Two of these posts stand on the robot's deck and hold up a detector frame; we need 200 a year.

Heights count from the deck's top. The deck is a 4 mm plate with a 5.5 mm hole under the post's middle, open to a screw from below. On the post's side that faces the robot's middle lies a bracket strip, 20 mm wide and 3 mm thick. Its two M4 screws sit at heights of 82 and 99 mm. The crew wants to shift the bracket up or down a little to set the frame. From 115 mm upward the strip leans over the post, so the post must end below that.

Each post carries about 3 N, hanging 64 mm ahead of it. Knocks double this. The posts stand in rain, and renters bend them now and then, so a spare should be quick to make.

The load is tiny: 3 N x 64 mm is 0.2 N m. Adjustment and easy spares decide the design.

Slotted aluminium profile, 20 x 20 mm with 5 mm slots, gives both. The bracket's M4 screws go into nuts that slide in the slot, so it can be shifted a little without new holes. A bent post is replaced by sawing another length from the bar. The face is as wide as the bracket strip.

The post is 112 mm long. That leaves 13 mm above the upper screw, enough for its nut to sit fully in the slot, and stays 3 mm below the point where the strip leans over. These two gaps limit the setting: the bracket can go down by 3 mm before the strip meets the post's top, and up by about 5 mm before the upper nut, which reaches 7.5 mm above its screw, starts to leave the slot.

Only the foot is machined. The profile's 4.2 mm core hole is tapped M5, 14 mm deep, for a screw through the deck. A 16 mm screw passes the 4 mm plate and holds in 12 mm of thread. The top end is left as sawn.

The part in CadQuery (millimetres):

```python
"""Frame post."""

import cadquery as cq

PROFILE, PROFILE_R, SLOT_W, SLOT_LIP, SLOT_IN, SLOT_DEEP, PROFILE_CORE, PROFILE_TAP = 20, 2, 5.2, 1.8, 11, 6.5, 4.2, 14
FRAME_POST_L = 112


def mirrored(half):
    """An outline from its right half."""
    return [*half, *((-x, y) for x, y in reversed(half))]


def profile_bar(length):
    half, floor = PROFILE / 2, PROFILE / 2 - SLOT_DEEP
    outline = mirrored([(floor - 1.1, floor), (SLOT_IN / 2, SLOT_IN / 2 + 1.1), (SLOT_IN / 2, half - SLOT_LIP), (SLOT_W / 2, half - SLOT_LIP), (SLOT_W / 2, half)])
    slot = cq.Workplane("XY").polyline(outline).close().extrude(length)
    # 20 x 20 system profile, slot 5
    bar = cq.Workplane("XY").rect(PROFILE, PROFILE).extrude(length).edges("|Z").fillet(PROFILE_R)
    for angle in (0, 90, 180, 270):
        bar = bar.cut(slot.rotate((0, 0, 0), (0, 0, 1), angle))
    return bar.cut(cq.Workplane("XY").circle(PROFILE_CORE / 2).extrude(length))


tapped_hole = cq.Workplane("XY").circle(5 / 2).extrude(PROFILE_TAP)

result = profile_bar(FRAME_POST_L).cut(tapped_hole)
```
